Design the lower shell of a robot's upper arm. Coordinates start at the shoulder axis on the table, x toward the elbow. An upper shell meets it at z = 76 on a shared outline: a bar 40 mm wide, ending in a 60 mm round about the elbow at (278, 10). An aluminium beam lies inside, 31.6 mm wide, its underside at z = 73.5. At x = 70, 145 and 220, y = -0.4, it has 8.8 mm cups open downward, with ceilings at z = 75.5. Screws of 2.9 mm with heads 5.5 wide and 2.4 high pass up through these into the upper shell. At the elbow a housing with a 38 mm encoder ring, fitted earlier, sticks down through the shell. The forearm turns beneath at z = 70. The inner end must start between x = 36 and 38, hidden in a drum whose edge beside the arm lies at x = 38.4. Children will grip the arm. 20,000 a year.

This is a shallow visible shell that hands will squeeze, so it is moulded in ABS with 2 mm walls. Height is tight: the underside lies at z = 71, 1 mm above the forearm, and the floor's inside at 73, 0.5 mm below the beam.

A lip 0.94 mm thick and 1.5 high runs round the seam and locates the upper shell. Three wells of 8.5 mm rise into the beam's cups with 0.15 mm of play each side, so the screws clamp shell, beam and upper shell together. Each screw head seats at z = 73.8 on 1.7 mm of plastic and ends 0.4 mm inside the surface.

The elbow hole is 38.6 mm, so the tray slips over the fitted encoder ring. Lower edges are rounded 4 mm for the hand. The open inner end stops at x = 38, and its edge leans 3 degrees where the halves of the mould shut on each other.

CAD program (CadQuery, mm):

```python
"""Upper arm tray."""

import math
import cadquery as cq

ELBOW = (278, 10)  # along and across the upper arm
COVER = 2
DRAFT, LEAST_DRAFT = 1, 0.6
SHUT_OFF = 3  # draft of an opening's edge, where the halves of the mould shut on each other
CLEAR = 3.4  # M3 and 2.9 screws pass
WELL = 6.2  # their heads pass
ARM_HALF, ARM_Z, SEAM = 20, (71, 98), 76
ARM_START, EDGE = 38, 4
ELBOW_R = 30
ELBOW_BLEND = (234.9, 26)
UPPER_SCREWS = [(x, -0.4) for x in (70, 145, 220)]  # under the beam's cups
CUP_Z = (73.8, 75.5, 77.5)  # under the screw's head, under the beam's cup, on top of it
ELBOW_RING = (31, 38, 61)


def polar(r, angle, about=(0, 0)):
    return about[0] + r * math.cos(math.radians(angle)), about[1] + r * math.sin(math.radians(angle))


def wraps(circles):
    """A band laid anticlockwise round circles (x, y, r), hollow where r < 0: the directions of its outward normal as it meets and leaves each."""
    normals = []
    for (x0, y0, r0), (x1, y1, r1) in zip(circles, circles[1:] + circles[:1]):
        normals.append(math.degrees(math.atan2(y1 - y0, x1 - x0) - math.acos((r0 - r1) / math.hypot(x1 - x0, y1 - y0))))
    return [(a, a + ((b - a) % 360 if r > 0 else -((a - b) % 360))) for (_, _, r), a, b in zip(circles, normals[-1:] + normals, normals)]


def contour(circles, inset=0):
    """The outline of that band, moved in by inset."""
    arcs = [[polar(r - inset, t, (x, y)) for t in (a, (a + b) / 2, b)] for (x, y, r), (a, b) in zip(circles, wraps(circles))]
    outline = cq.Workplane("XY").moveTo(*arcs[-1][2])
    for start, middle, end in arcs:
        outline = outline.lineTo(*start).threePointArc(middle, end)
    return outline.close()


def sunk(outline, z0, z1, slope=DRAFT, edge=0):
    """The outline sunk from z0 down to z1, narrowing by its draft; edge rounds the far end."""
    part = outline.extrude(z0 - z1, taper=slope)
    if edge:
        part = part.faces(">Z").edges().fillet(edge)
    return part.mirror("XY").translate((0, 0, z0))


def pegs(d, z0, z1, slope=LEAST_DRAFT):
    """Bosses or core pins at the screws, of diameter d at their tips z1, thicker by their draft at their roots z0."""
    root = d / 2 + (z1 - z0) * math.tan(math.radians(slope))
    return cq.Workplane("XY", origin=(0, 0, z0)).pushPoints(UPPER_SCREWS).circle(root).extrude(z1 - z0, taper=slope)


def upper_plan(inset=0):
    x, r = ELBOW_BLEND
    return contour([(10, 10 - ARM_HALF, 10), (*ELBOW, ELBOW_R), (x, ARM_HALF + r, -r), (10, ARM_HALF - 10, 10)], inset)


def upper_body(inset=0):
    return sunk(upper_plan(inset), SEAM, ARM_Z[0] + inset, DRAFT, EDGE - inset)


def root_cut():
    """The covers end inside the drum."""
    outline = cq.Workplane("XY").moveTo((ARM_START - 10) / 2, 0).rect(ARM_START + 10, 4 * ARM_HALF)
    return sunk(outline, SEAM + 3, ARM_Z[0] - 1, SHUT_OFF)


tray = (
    upper_body()
    .union(upper_plan(1.06).extrude(1.5).translate((0, 0, SEAM)))
    .cut(upper_body(COVER))
    .cut(upper_plan(COVER).extrude(2).translate((0, 0, SEAM)))
    .cut(root_cut())
)

# it passes over the encoder ring
tray = tray.cut(
    cq.Workplane("XY", origin=(*ELBOW, ARM_Z[0])).circle((ELBOW_RING[1] + 0.6) / 2).extrude(SEAM - ARM_Z[0])
)

tray = (
    tray.union(pegs(8.5, ARM_Z[0] + 1, CUP_Z[1]))
    .cut(pegs(WELL - 0.2, ARM_Z[0] - 1, CUP_Z[0]))
    .cut(pegs(CLEAR, ARM_Z[0], CUP_Z[1], 0))
)

result = tray
```
